A toy robot carries its striker on a boom ahead of the deck, at a lower level. This part joins the two. The datum is the deck's underside at one hole of its front row.
- Deck: 2 mm thick, with 3.6 mm holes every 10 mm to either side. Its front edge is 7 mm ahead of the datum.
- Boom: 10 mm wide, running straight forward. The face that meets this part is 10 mm below the deck's underside. M3 screws come up through it 10 and 20 mm ahead of the datum.
- To the right, another strip starts 24.4 mm from the datum.
- Under the deck, a rib up to 4.2 mm deep runs across, 4.4 mm behind the datum. A lug 2.8 mm deep stands beside the other strip. Its nearest corner is 22.7 mm to the right of the datum and 4.6 mm ahead, and its rear face slants back from there to the strip.
- The boom's tip, 127 mm ahead, takes sideways shoves of 2.1 N, and the boom must not swing.
- Pupils tighten this part's screws with a screwdriver only.
- 10,000 a year.

The shove makes 2.1 N x 127 mm = 0.27 N m about the datum hole. One deck screw would resist that by little more than friction, so the part is an L. One arm runs forward over the boom's screws, the other runs right along the deck's front row for a second screw. At 10 mm apart, the two deck screws take 27 N each.

It is moulded in ABS, 10 mm high to fill the step, with arms 8.4 mm wide, so that the right one passes the deck's rib and lug by 0.3 mm. Every upright hole has a hexagon pocket at both ends, 5.7 mm across flats and 2.4 mm deep. A nut sits flush on whichever face the screw comes out of, and pupils need no spanner. About 1.35 mm of wall remains beside each nut's flats. At the arms' ends and behind the datum hole, where a corner of the hexagon points outward, it is only 0.8 to 0.9 mm.

The right arm ends 24.2 mm from the datum, just short of its neighbour. Three slots from below core out the thick places between the holes. A 3.2 mm cross hole goes through the forward arm.

The model, in FreeCAD:

```python
"""Corner block. The origin is on its lower face, 10 mm below the datum; -y is forward and -x is right."""

import FreeCAD as App
import Part
from FreeCAD import Vector
from math import cos, pi, radians, tan

PITCH = 10  # construction grid
DRAFT = 0.5
M3_CLEAR = 3.3
NUT_T = 2.4
BLOCK_W, BLOCK_H, BLOCK_R, BLOCK_ARM = 8.4, 10, 1, 2 * PITCH
BLOCK_POCKET = 5.7  # across flats, for an M3 nut
CROSS_HOLE, CROSS_AT, CROSS_Z = 3.2, 1.5 * PITCH, 4.5
CORING_L, CORING_W, CORING_DEEP = 1.6, 4.4, 6.5


def rounded(corners):
    """A closed outline through square corners, each given as (x, y, radius)."""
    arcs = []
    for i, (x, y, r) in enumerate(corners):
        corner = Vector(x, y, 0)
        before = Vector(*corners[i - 1][:2], 0) - corner
        after = Vector(*corners[(i + 1) % len(corners)][:2], 0) - corner
        before.normalize()
        after.normalize()
        inward = before + after
        middle = corner + inward * (r * (1 - cos(pi / 4)))
        arcs.append((corner + before * r, middle, corner + after * r))
    edges = []
    for i, arc in enumerate(arcs):
        edges.append(Part.LineSegment(arcs[i - 1][2], arc[0]).toShape())
        edges.append(Part.Arc(*arc).toShape())
    return Part.Wire(edges)


def block_outline(inset):
    h, far = half - inset, reach - inset
    r = BLOCK_R - inset
    return rounded([(h, h, r), (-far, h, r), (-far, -h, r), (-h, -h, BLOCK_R + inset), (-h, -far, r), (h, -far, r)])


def pocket_outline(inset):
    corner = Vector((BLOCK_POCKET / 2 - inset) / cos(pi / 6), 0, 0)
    turns = [App.Rotation(Vector(0, 0, 1), 60 * n) for n in range(6)]
    points = [turn.multVec(corner) for turn in turns]
    return Part.makePolygon(points + points[:1])


def coring_outline(inset):
    x, y, r = CORING_L / 2 - inset, CORING_W / 2 - inset, 0.5 - inset
    return rounded([(x, y, r), (-x, y, r), (-x, -y, r), (x, -y, r)])


def drafted(outline, rise, angle=DRAFT):
    """A level outline drawn up or down by rise, narrowing by its draft."""
    end = outline(abs(rise) * tan(radians(angle))).translated(Vector(0, 0, rise))
    return Part.makeLoft([outline(0), end], True, True)


def placed(shape, places, z=0):
    """Copies of a shape at places, each given as (x, y, turn)."""
    return [
        shape.transformed(App.Placement(Vector(x, y, z), App.Rotation(Vector(0, 0, 1), turn)).toMatrix())
        for x, y, turn in places
    ]


def cored(places, d, z, rise):
    """Moulded holes that are d across at their narrow end, rise away from z."""
    return placed(Part.makeCone(d / 2 + rise * tan(radians(DRAFT)), d / 2, rise), places, z)


def block_holes():
    """Each hole of the corner block, turned so that its nut's flats face the arm's sides."""
    return [(0, -n * PITCH, 30) for n in range(3)] + [(-n * PITCH, 0, 0) for n in (1, 2)]


half, reach = BLOCK_W / 2, BLOCK_ARM + BLOCK_W / 2
block = drafted(block_outline, BLOCK_H)
block = block.makeFillet(0.3, [e for e in block.Edges if e.CenterOfMass.z > BLOCK_H - 0.01])
for z, deep in ((0, NUT_T), (BLOCK_H, -NUT_T)):
    block = block.cut(placed(drafted(pocket_outline, deep, 2 * DRAFT), block_holes(), z))
block = block.cut(cored(block_holes(), M3_CLEAR, NUT_T, BLOCK_H - 2 * NUT_T))
# coring
coring = [(0, -PITCH / 2, 90), (-PITCH / 2, 0, 0), (-1.5 * PITCH, 0, 0)]
block = block.cut(placed(drafted(coring_outline, CORING_DEEP), coring))
block = block.cut(
    Part.makeCylinder(CROSS_HOLE / 2, 2 * BLOCK_W, Vector(-BLOCK_W, -CROSS_AT, CROSS_Z), Vector(1, 0, 0))
)

result = block
Part.show(result)
```
